- Closes the rod end of an electric cylinder, guides the rod and keeps dirt out.
- Datum: the barrel's end face, on the axis.
- Barrel: 42 mm square outside, bored 36 mm wide and 5 mm deep at the end, with four M3 threads on a 31 mm square.
- Rod: 12 mm, running in a wrapped bush (14 mm outside, 10 long) and a wiper (20 mm outside, 5 high, for an open seat).
- With the rod fully in, its collar stops 15.5 mm from the datum and must not touch.
- Two bracket cheeks, one on each side, are fixed by M4 screws 5.5 mm from the datum.
- At the end of its stroke the piston pushes outward through a rubber buffer with up to 400 N.
- Dusty indoor air; 180 needed each year.

Rod and barrel must share one axis, so the bush seat and the pilot that enters the barrel belong in one piece. I mill it from 6061 aluminium. The pilot is 35.95 mm wide and 4.5 mm long, which gives 0.05 mm of play and keeps it off the bottom of the 5 mm bore.

The body stands 13.5 mm out of the barrel and leaves 2 mm to the rod's collar. Putting the bush partly inside the pilot makes that possible: its 14 mm seat runs 13 mm deep, from the wiper's floor to the pilot's end. The wiper sits outermost in a 20 mm seat, 5 mm deep, so it ends flush. The two seats are bored in line.

Four M3 screws hold the nose, with their heads sunk 3.5 mm; the end stop puts about 100 N on each. M4 threads in two opposite sides take the cheeks. The part is anodised.

The model, in FreeCAD:

```python
"""Nose. Heights run along the cylinder's axis: the datum, the barrel's end face, lies at z = 340.5, and the rod comes out toward +z."""

import FreeCAD as App
import Part
from FreeCAD import Vector

SIDES = (-1, 1)  # signs, for places on either side of the axis
UP = Vector(0, 0, 1)
DOWN = Vector(0, 0, -1)
PITCH = {3: 0.5, 4: 0.7, 5: 0.8, 6: 1, 8: 1.25, 10: 1.5}  # ISO metric coarse
CLEAR = {3: 3.4, 4: 4.5, 5: 5.5, 6: 6.6, 8: 9, 10: 11}  # ISO 273 medium
LEAD_IN = 0.5
BODY = 42
BODY_CORNER = 3
TIE_PITCH = 31
NOSE_Z = 340.5
NOSE_TOP = 354
SPIGOT_L = 4.5
SPIGOT_D = 35.95
BODY_SCREWS_Z = (118, 346)
ROD_BUSH_OD = 14  # housing bore
WIPER_OD = 20  # groove diameter
WIPER_H = 5  # height of the seal


def tapped(at, way, m, length):
    d = round(m - PITCH[m], 1)
    depth = length + 3 * PITCH[m]
    return [
        Part.makeCylinder(d / 2, depth, at, way),
        Part.makeCone(d / 2, 0, 0.3 * d, at + way * depth, way),
        Part.makeCylinder(m / 2, length, at, way),
    ]


def grid(x, y):
    return [(s * x / 2, t * y / 2) for s in SIDES for t in SIDES]


def octagon(across, corner):
    a, b = across / 2, across / 2 - corner
    return [(a, -b), (a, b), (b, a), (-b, a), (-a, b), (-a, -b), (-b, -a), (b, -a)]


def seat(d, mouth, floor):
    """A bore along z with a lead-in at its mouth."""
    at = Vector(0, 0, mouth)
    way = UP if floor > mouth else DOWN
    return [
        Part.makeCylinder(d / 2, abs(floor - mouth), at, way),
        Part.makeCone(d / 2 + LEAD_IN, d / 2, LEAD_IN, at, way),
    ]


TIES = grid(TIE_PITCH, TIE_PITCH)
NOSE_SEAT_Z = NOSE_TOP - 3.5
NOSE_HOLES = [tapped(Vector(0, s * BODY / 2, BODY_SCREWS_Z[1]), Vector(0, -s, 0), 4, 8) for s in SIDES]
TIE_HEAD_ROOM = 6
BUSH_Z, WIPER_Z = NOSE_Z - SPIGOT_L, NOSE_TOP - WIPER_H


def body_outline(z=0):
    points = [Vector(x, y, z) for x, y in octagon(BODY, BODY_CORNER)]
    return Part.Face(Part.makePolygon(points + points[:1]))


def through_ties(top, bottom):
    return [Part.makeCylinder(CLEAR[3] / 2, top - bottom, Vector(x, y, top), DOWN) for x, y in TIES]


nose = body_outline(NOSE_Z).extrude(Vector(0, 0, NOSE_TOP - NOSE_Z))
# pilot in the barrel
nose = nose.fuse(Part.makeCylinder(SPIGOT_D / 2, SPIGOT_L, Vector(0, 0, NOSE_Z), DOWN)).removeSplitter()

cuts = seat(WIPER_OD, NOSE_TOP, WIPER_Z)
cuts += seat(ROD_BUSH_OD, WIPER_Z, BUSH_Z)
cuts += through_ties(NOSE_TOP, NOSE_Z)
cuts += [
    Part.makeCylinder(TIE_HEAD_ROOM / 2, NOSE_TOP - NOSE_SEAT_Z, Vector(x, y, NOSE_TOP), DOWN)
    for x, y in TIES
]
for hole in NOSE_HOLES:
    cuts += hole
for tool in cuts:
    nose = nose.cut(tool)

result = nose.removeSplitter()
Part.show(result)
```
